A small gear motor turns a worm through a ball clutch that must slip at 0.5 to 0.8 N m when the worm meets a stop; this part is the clutch's driven half. Measured from the face of the driving hub, four 4 mm balls on a 15.8 mm circle press toward this part with 12 N each, a 10 mm sleeve passes through it, a circlip on that sleeve keeps it on from 5.3 to 6.3 mm and sweeps 17.1 mm across while slipping, and the worm's tongue, 14 mm thick and 16.8 mm across, ends at 8 mm. All this turns in a greased 24 mm bore, and 800 are needed a year.

Four countersunk seats of 90 degrees catch the balls. At 45 degrees of slope, 4 x 12 N x 7.9 mm gives 0.38 N m; friction and the springs' further squeeze should raise that to about 0.6, which is to be tested.

On the other side a slot 14.3 mm wide takes the tongue with 0.3 mm of play. The circlip's lugs sweep wider than this slot and would jam against its flanks, so a recess 18 mm across and 2 mm high at the slot's floor lets them go round. The tongue ends short of that recess and keeps its full bearing face.

The body is 23 mm across, to turn freely in the bore, with a 5 mm floor between the slot and the face that holds the seats. The balls wear the seats at every slip, so it is C45, turned, milled and hardened to 52 HRC. The slot's sharp inside corners remain a risk in the quench.

CAD program (CadQuery, mm):

```python
"""Clutch cup. The driving hub's face lies at z = 44; distances from it count toward lower z."""

import cadquery as cq

CLUTCH_D = 23
CUP_START = 32
CUP_FLOOR = 38.7
CUP_END = 43.7
DETENTS = 4
DETENT_R = 7.9
DETENT_SEAT = 3.4
SLEEVE_D = 10
TONGUE_W = 14
TONGUE_PLAY = 0.3

CUP_BORE, SLEEVE_END = SLEEVE_D + 0.2, CUP_FLOOR - 2
CUP_RELIEF = (9, SLEEVE_END, CUP_FLOOR)  # the circlip's lugs go round in this recess while the clutch slips

cup = (
    cq.Workplane("XY", origin=(0, 0, CUP_START))
    .circle(CLUTCH_D / 2)
    .circle(CUP_BORE / 2)
    .extrude(CUP_END - CUP_START)
)

# takes the worm's tongue
tongue_slot = cq.Workplane("XY", origin=(0, 0, CUP_START)).box(
    2 * CLUTCH_D, TONGUE_W + TONGUE_PLAY, CUP_FLOOR - CUP_START, centered=(True, True, False)
)
cup = cup.cut(tongue_slot)

relief_r, relief_start, relief_end = CUP_RELIEF
relief = (
    cq.Workplane("XY", origin=(0, 0, relief_start))
    .circle(relief_r)
    .extrude(relief_end - relief_start)
)
cup = cup.cut(relief)

# the balls' seats
seat = cq.Solid.makeCone(
    DETENT_SEAT / 2, 0, DETENT_SEAT / 2, cq.Vector(0, 0, 0), cq.Vector(0, 0, -1)
)
seats = (
    cq.Workplane("XY", origin=(0, 0, CUP_END))
    .polarArray(DETENT_R, 45, 360, DETENTS)
    .eachpoint(lambda loc: seat.moved(loc), True)
)
cup = cup.cut(seats)

result = cup
```
